- The plate joins a drone's legs and battery to its hub. Datum: hub axis; x left, y aft.
- Up to the hub: M3 standoffs at (±38.1, 4.1), (±51.5, −0.2), (±41.5, 30.4).
- Strut sockets below at (±113.4, ±13.6), each with two M3 screws 12.6 mm apart, on a line 23° off the x axis, the outer screw nearer to y 0. A thin lead with its plug enters the 6 mm bore of the rear right one.
- Battery hangers, M4: (±32, 11.5), (±32, 29). Antennas, M5: (±50, −15).
- On top: a computer, M3 on a 30.5 mm square about (0, 47), and a video unit, M3 at (±19.5, −2). Both need air.
- A 15.8 × 8.2 mm plug passes at (0, 20).
- A camera unit hangs ahead of y −36, and swings under the plate, 25 mm below it. Its two rear M3 screws, at (±28.4, −25.8) above the plate's height, are driven from below, past the front edge.
- Hard touchdown: 225 N up at each skid, x ±145.
- 150 a year; keep it cheap and light.

The touchdown sets the thickness. The weakest section runs through the outermost standoffs, x ±51.5, where two holes leave 53 mm of plate. At 5 mm thick the stress is 225 × 93.5/220 = 96 MPa. The slots that save mass, 36 × 18 mm at x ±86, see 87. Phenolic laminate breaks at somewhat over 100 MPa, so it holds with little to spare and has to be drop-tested. At 4 mm it would see 149 MPa and break.

Routing cuts the outline and all the holes in one clamping. The plate is 250 mm wide and 92 long. Its front edge steps back to y −20 in the middle, so that a driver reaches the camera unit's rear screws, and a tail reaches to y 67 under the computer.

A 22 × 28 mm window under the computer lets air up. The plug's opening is 1.5 mm larger all round, and a 6 mm hole over the rear right strut passes the lead. Corners are rounded to 4 mm.

CAD program (FreeCAD, mm):

```python
"""Gear plate."""

import math
import FreeCAD as App
import Part
from FreeCAD import Vector

CLEAR = {2: 2.3, 2.5: 2.8, 3: 3.3, 4: 4.4, 5: 5.3}  # clearance holes
XT60 = (15.8, 8.2)
ARM_Z = 316
AZIMUTHS = [-90 + 72 * k for k in range(5)]
CLAMP_RS = (35, 49)
CLAMP_H = 15.5
CLAMP_BOLT = 15.7
PLATE_T = 2
HUB_FLOOR = ARM_Z - CLAMP_H
HUB_UNDER = HUB_FLOOR - PLATE_T
PLUG_Y = 20
STACK = 30.5
GEAR_Y = 0
GAUGE = 290
FOOT_Y = 88
SKID_Z = 11
LEAN, SPLAY = 7, 16  # the camera swings clear between the struts
GEAR_DROP, GEAR_T = 25, 5
GEAR_PLATE = [(40, -20), (62, -25), (125, -25), (125, 26), (112, 31), (52, 38), (24, 38), (20, 67)]  # the left half's corners
COMPUTER_Y = 47
VIDEO_Y = -2
VIDEO_SCREW = 19.5
WHIP_AT = (50, -15)
WHIP_STUD = (5, 9)
GEAR_TOP = HUB_UNDER - GEAR_DROP
GEAR_UNDER = GEAR_TOP - GEAR_T
LEG_TILT = math.degrees(math.acos(math.cos(math.radians(LEAN)) * math.cos(math.radians(SPLAY))))
LEG_L = (GEAR_UNDER - SKID_Z) / math.cos(math.radians(LEG_TILT))
LEG_SCREW_Y = 6.3
COMPASS_LEG, LEG_WAY = (-1, 1), 6  # the compass lies at the foot of the rear right strut, far from the heavy currents
BOX_Y = 2
HANGER_X = 32
HANGER_YS = (9.5, 27)


def polar(r, angle, across=0):
    a = math.radians(angle)
    return r * math.cos(a) - across * math.sin(a), r * math.sin(a) + across * math.cos(a)


def grid(w, h):
    return [(sx * w / 2, sy * h / 2) for sx in (1, -1) for sy in (1, -1)]


def mirrored(*places):
    return [(s * x, y) for x, y in places for s in (1, -1)]


def symmetric(half):
    return [*half, *[(-x, y) for x, y in reversed(half)]]


GEAR_BOLTS = mirrored(*[polar(r, AZIMUTHS[1], CLAMP_BOLT) for r in CLAMP_RS], polar(CLAMP_RS[1], AZIMUTHS[2], -CLAMP_BOLT))
HANGERS = mirrored(*[(HANGER_X, BOX_Y + y) for y in HANGER_YS])
COMPUTER_PLACES, VIDEO_PLACES = [(x, COMPUTER_Y + y) for x, y in grid(STACK, STACK)], mirrored((VIDEO_SCREW, VIDEO_Y))
WHIPS = mirrored(WHIP_AT)
LEGS = [(side, end) for side in (1, -1) for end in (1, -1)]


def leg_frame(side, end):
    """At the foot on the skid's axis: z lies in the plane of that side's two struts, y points to the skid's near end."""
    turn = App.Rotation(Vector(0, 1, 0), -side * LEAN) * App.Rotation(Vector(0, 0, 1), 90 - 90 * end)
    return App.Placement(Vector(side * GAUGE / 2, GEAR_Y + end * FOOT_Y, SKID_Z), turn)


def strut_frame(side, end):
    return leg_frame(side, end) * App.Placement(Vector(0, 0, 0), App.Rotation(Vector(1, 0, 0), SPLAY))


def socket_frame(side, end):
    """Where a strut's axis meets the gear plate; z along the strut, x square to it and rising, y level."""
    strut = strut_frame(side, end)
    z_dir = strut.Rotation.multVec(Vector(0, 0, 1))
    x_dir = Vector(0, 0, 1) - z_dir * z_dir.z
    return App.Placement(strut.Base + z_dir * LEG_L, App.Rotation(x_dir, z_dir.cross(x_dir), z_dir, "ZXY"))


LEG_SCREWS = [tuple(socket_frame(*leg).multVec(Vector(0, s * LEG_SCREW_Y, 0)))[:2] for leg in LEGS for s in (1, -1)]
COMPASS_WAY = tuple(socket_frame(*COMPASS_LEG).Base)[:2]


def round_corners(prism, r):
    return prism.makeFillet(r, [e for e in prism.Edges if e.BoundBox.ZLength > GEAR_T / 2])


def holes(places, d):
    return [Part.makeCylinder(d / 2, GEAR_T, Vector(x, y, 0)) for x, y in places]


def rounded_window(x, y, w, h, r):
    return round_corners(Part.makeBox(w, h, GEAR_T, Vector(x - w / 2, y - h / 2, 0)), r)


def slot(x, y, w, h):
    r, c = h / 2, (w - h) / 2
    a, b = Vector(x - c, y - r, 0), Vector(x + c, y - r, 0)
    d, e = Vector(x + c, y + r, 0), Vector(x - c, y + r, 0)
    wire = Part.Wire([
        Part.LineSegment(a, b).toShape(),
        Part.Arc(b, Vector(x + c + r, y, 0), d).toShape(),
        Part.LineSegment(d, e).toShape(),
        Part.Arc(e, Vector(x - c - r, y, 0), a).toShape(),
    ])
    return Part.Face(wire).extrude(Vector(0, 0, GEAR_T))


corners = [Vector(x, y, 0) for x, y in symmetric(GEAR_PLATE)]
outline = Part.Face(Part.makePolygon(corners + corners[:1]))
plate = round_corners(outline.extrude(Vector(0, 0, GEAR_T)), 4)

cutouts = holes([*GEAR_BOLTS, *LEG_SCREWS, *COMPUTER_PLACES, *VIDEO_PLACES], CLEAR[3])
cutouts += holes(HANGERS, CLEAR[4])
cutouts += holes(WHIPS, CLEAR[WHIP_STUD[0]])
cutouts += holes([COMPASS_WAY], LEG_WAY)
cutouts.append(rounded_window(0, PLUG_Y, XT60[0] + 3, XT60[1] + 3, 3))  # the power board's plug passes
cutouts.append(rounded_window(0, COMPUTER_Y + 1, 22, 28, 6))
cutouts += [slot(x, y, 36, 18) for x, y in mirrored((86, 3))]

result = plate.cut(cutouts)
Part.show(result)
```
